- It ties the two jaws of an air gripper together, so that they close evenly. 18 a year.
- Two racks, module 2 and 20°, run in opposite directions on either side, with pitch lines 24 mm from the axle.
- The racks are cut in 25 mm round rods whose axes lie 3 mm in front of the housing's rear wall. At the pitch line their teeth end 11 mm from that wall.
- Fixed axle of 12 mm; two flanged plain bushes, 14 mm outside, 12 mm long, with 1 mm flanges that take the thrust.
- Room: 54 mm diameter, 31 mm between end walls.
- Travel 30 mm. If a jaw is blocked, 2.3 kN passes through the teeth.
- Greased, about 80 °C.

With module 2 and pitch lines at 24 mm, the pinion has 24 teeth. It turns 30 / 24 rad, about 72°, so the same few teeth do all the work.

The racks only reach 11 mm from the rear wall, so the 12 mm toothed rim sits at that end, and 9.9 mm of it meshes. At 2.3 kN the flanks bear about 1,040 MPa. Bar that is only tempered would wear there, so I turn and hob tempered 42CrMo4 and then induction harden the teeth.

A 28 mm hub carries on to the front, because two bushes far apart keep the gear from tilting. The whole is 28.6 mm long: 31 less two 1 mm flanges leaves 0.4 mm of end play. One 14 mm bore, reamed right through, keeps both bushes in line. Both its mouths have a chamfer of 1 mm at 45°. A sharp edge would scrape the bush and hold its flange off by the bend under it, about 1 mm, which is more than the whole end play. A 1.2 mm radius where hub meets rim guards against a crack in the quench. The teeth are thinned for 0.15 mm of backlash.

The model, in CadQuery:

```python
"""Pinion. z runs forward from the rim's rear face, which lies 1.2 mm in front of the housing's rear wall."""

import math
import cadquery as cq

MODULE, TEETH, BACKLASH, PINION_W, PINION_L, PINION_HUB = 2, 24, 0.15, 12, 28.6, 28
HUB_ROOT_R = 1.2  # keeps the pinion from cracking at its hub in the quench
PINION_R, RACK_PITCH = MODULE * TEETH / 2, math.pi * MODULE
PINION_BUSH = (14, 12)
BUSH_CHAMFER = 1  # at both mouths of the bore, clears the bend under each bush's flange

base, root, tip = PINION_R * math.cos(math.radians(20)), PINION_R - 1.25 * MODULE, PINION_R + MODULE


def flank(r, tooth, side):
    roll = [math.tan(a) - a for a in (math.radians(20), math.acos(base / max(r, base)))]
    a = 2 * math.pi * tooth / TEETH + side * ((RACK_PITCH / 2 - BACKLASH) / (2 * PINION_R) + roll[0] - roll[1])
    return r * math.cos(a), r * math.sin(a)


teeth = cq.Workplane("XY").moveTo(*flank(base, 0, -1))
for k in range(TEETH):
    teeth = (
        teeth.threePointArc(flank(PINION_R, k, -1), flank(tip, k, -1))
        .lineTo(*flank(tip, k, 1))
        .threePointArc(flank(PINION_R, k, 1), flank(base, k, 1))
        .lineTo(*flank(root, k, 1.15))
        .lineTo(*flank(root, k + 1, -1.15))
    )
    if k < TEETH - 1:
        teeth = teeth.lineTo(*flank(base, k + 1, -1))

hub = cq.Workplane("XY").circle(PINION_HUB / 2).extrude(PINION_L)

bore_r = PINION_BUSH[0] / 2
bore = (
    cq.Workplane("XZ")
    .polyline([
        (0, 0),
        (bore_r + BUSH_CHAMFER, 0),
        (bore_r, BUSH_CHAMFER),
        (bore_r, PINION_L - BUSH_CHAMFER),
        (bore_r + BUSH_CHAMFER, PINION_L),
        (0, PINION_L),
    ])
    .close()
    .revolve(360, (0, 0, 0), (0, 1, 0))
)

pinion = (
    teeth.close()
    .extrude(PINION_W)
    .union(hub)
    .edges(cq.selectors.NearestToPointSelector((0, 0, PINION_W)))
    .fillet(HUB_ROOT_R)
    .cut(bore)
)

result = pinion
```
